The forefinger steers a block plane by this knob, which also locks the sliding plate below it. The datum is the top face of a small steel lever that the knob clamps. The stem passes through a 6.3 mm slot in that lever and a 6.5 mm slot in the iron beneath, into an M6 × 1 thread that starts 5 mm below the datum and is 7.8 mm deep. Fingers tighten it to 1 N·m, for about 800 N of clamping. In use the forefinger pushes with 100 N, forward and down at 45°. The lever's finger tab ends no nearer than 18.6 mm from the knob's axis and must stay in reach. Make 20,000 a year for damp, dusty workshops.

Every surface here is round, so I turn it from free-cutting brass C360 bar, which needs no plating in a damp shop. The 11 mm stem engages 6 mm of thread, one diameter, and stops 1.8 mm short of the thread's end, so it always clamps before it bottoms. Its last 8 mm are threaded.

A 10.5 mm neck forms the shoulder and overlaps the slot by 2.1 mm a side. The finger's forward share is 71 N; 12 mm above the shoulder that tips the knob with 0.85 N·m, while 800 N at the shoulder's 5.25 mm radius resists with 4.2 N·m.

The head is 21.5 mm across, so 1 N·m takes about 93 N at the rim, and the lever's tab still stands nearly 8 mm clear. A dish 18.5 mm wide and 4.8 mm deep seats the fingertip. The 2.6 mm rim has a straight knurl.

The model, in CadQuery:

```python
"""Front knob. The shoulder is at z = 0."""

from math import radians, sin, sqrt, tan
import cadquery as cq

KNOB_D, KNOB_H, KNOB_RIM, KNOB_NECK_D, KNOB_NECK_H, KNOB_FLARE = 21.5, 12, 2.6, 10.5, 4.5, 8
DISH_D, DISH_DEPTH, DISH_POINT_D = 18.5, 4.8, 6  # the dish starts from a drill point
STEM_D = 6
STEM_L = 11
CHAMFER, THREAD_LEAD, KNURL_DEPTH = 0.5, 0.7, 0.35
KNOB_KNURLS = 56
KNURL_CUTTER = 1.5 * KNURL_DEPTH / sin(radians(45))


def knurl_grooves(diameter, z, height, count):
    """One family of knurl grooves round the z axis."""
    return (
        cq.Workplane("XY", origin=(0, 0, z - height / 2))
        .polarArray(diameter / 2 + KNURL_DEPTH / 2, 0, 360, count)
        .polygon(4, KNURL_CUTTER * sqrt(2))
        .extrude(height)
    )


r, neck, stem = KNOB_D / 2, KNOB_NECK_D / 2, STEM_D / 2
knob = (
    cq.Workplane("XZ")
    # The knob's dish, from the 140 degree drill point in its middle out to the rim.
    .moveTo(0, KNOB_H - DISH_DEPTH)
    .lineTo(DISH_POINT_D / 2, KNOB_H - DISH_DEPTH + DISH_POINT_D / 2 * tan(radians(20)))
    .tangentArcPoint((DISH_D / 2, KNOB_H), relative=False)
    # rim
    .lineTo(r - CHAMFER, KNOB_H)
    .lineTo(r, KNOB_H - CHAMFER)
    .lineTo(r, KNOB_H - KNOB_RIM)
    .lineTo(r - CHAMFER, KNOB_H - KNOB_RIM - CHAMFER)
    .radiusArc((neck, KNOB_NECK_H), -KNOB_FLARE)
    # shank
    .lineTo(neck, 0)
    .lineTo(stem, 0)
    .lineTo(stem, THREAD_LEAD - STEM_L)
    .lineTo(stem - THREAD_LEAD, -STEM_L)
    .lineTo(0, -STEM_L)
    .close()
    .revolve(360, (0, 0), (0, 1))
    .cut(knurl_grooves(KNOB_D, KNOB_H - KNOB_RIM / 2, KNOB_RIM + 2, KNOB_KNURLS))
)

result = knob
```
